- A base on top of a gantry's beam for a plasma source of 82 kg and a water cooler of 14 kg.
- Datum: x from the machine's middle, y from the beam's front face.
- It rests on the beam's top sheet, which is 3 mm thick and ends at y = 542. Behind it the beam's top is 3 mm lower.
- The source's feet have 6.6 mm holes on a 605 x 404 mm pattern centred at x 1,502, y 470. The cooler's are on 370 x 274 mm, centred at x 770, y 440. All feet are 5 mm thick.
- Keep clear of a hose cover up to y = 248 and x = 800, a cable hole up to x = 362, and bolt plugs from x = 1,897.
- The gantry starts and stops gently, at about 0.3 m/s².
- 60 needed a year.

A 3 mm top sheet can't hold threads for an 82 kg case, and it ends 130 mm short of the source's rear feet. One S235 plate, 8 mm thick, solves both. It is laser-cut and welded to the sheet, at both ends and along the front edge from x = 810 on. Before that the hose cover stands only 2 mm away, and a 3 mm seam would foul it.

- **Size:** 1,450 x 450 mm, from x 440 to 1,890 and y 250 to 700, between the hose cover, the cable hole and the plugs.
- **Overhang:** the two rear feet put about 400 N on it, 130 mm beyond the sheet. That is 52 N m, or 8 MPa over the 605 mm between them.
- **Threads:** eight M6 holes, tapped right through. A 12 mm screw in a 5 mm foot goes 7 mm deep and stops short of the sheet below, so the cases can be changed from above.
- **Corners:** rounded to 15 mm.

The model, in build123d:

```python
"""Deck."""

from build123d import *

UP = (0, 0, 1)
DECK_X, DECK_Y, DECK_T = (440, 1890), (250, 700), 8
SOURCE = (725, 380, 710)
SOURCE_AT = (1502, 470)
COOLER = (490, 250, 280)
COOLER_AT = (770, 440)


def at(point, way=UP):
    """A place whose z points along way."""
    return Plane(origin=point, z_dir=way).location


def both(half):
    return (-half, half)


def grid(w, h):
    return [(x, y) for x in both(w / 2) for y in both(h / 2)]


def block(x, y, z, mode=Mode.ADD):
    """A box between two values on each axis."""
    with Locations((sum(x) / 2, sum(y) / 2, sum(z) / 2)):
        Box(abs(x[1] - x[0]), abs(y[1] - y[0]), abs(z[1] - z[0]), mode=mode)


def boss(d, points, way, length, mode=Mode.ADD):
    with Locations(*[at(p, way) for p in points]):
        Cylinder(d / 2, length, align=(Align.CENTER, Align.CENTER, Align.MIN), mode=mode)


def hole(d, points, way, depth):
    boss(d, points, way, depth, Mode.SUBTRACT)


def case_holes(size):
    return grid(size[0] - 120, size[1] + 24)


with BuildPart() as deck:
    block(DECK_X, DECK_Y, (0, DECK_T))
    fillet(deck.edges().filter_by(Axis.Z), 15)
    hole(6, [(u + x, v + y, 0) for size, (u, v) in ((SOURCE, SOURCE_AT), (COOLER, COOLER_AT)) for x, y in case_holes(size)], UP, DECK_T)

result = deck.part
```
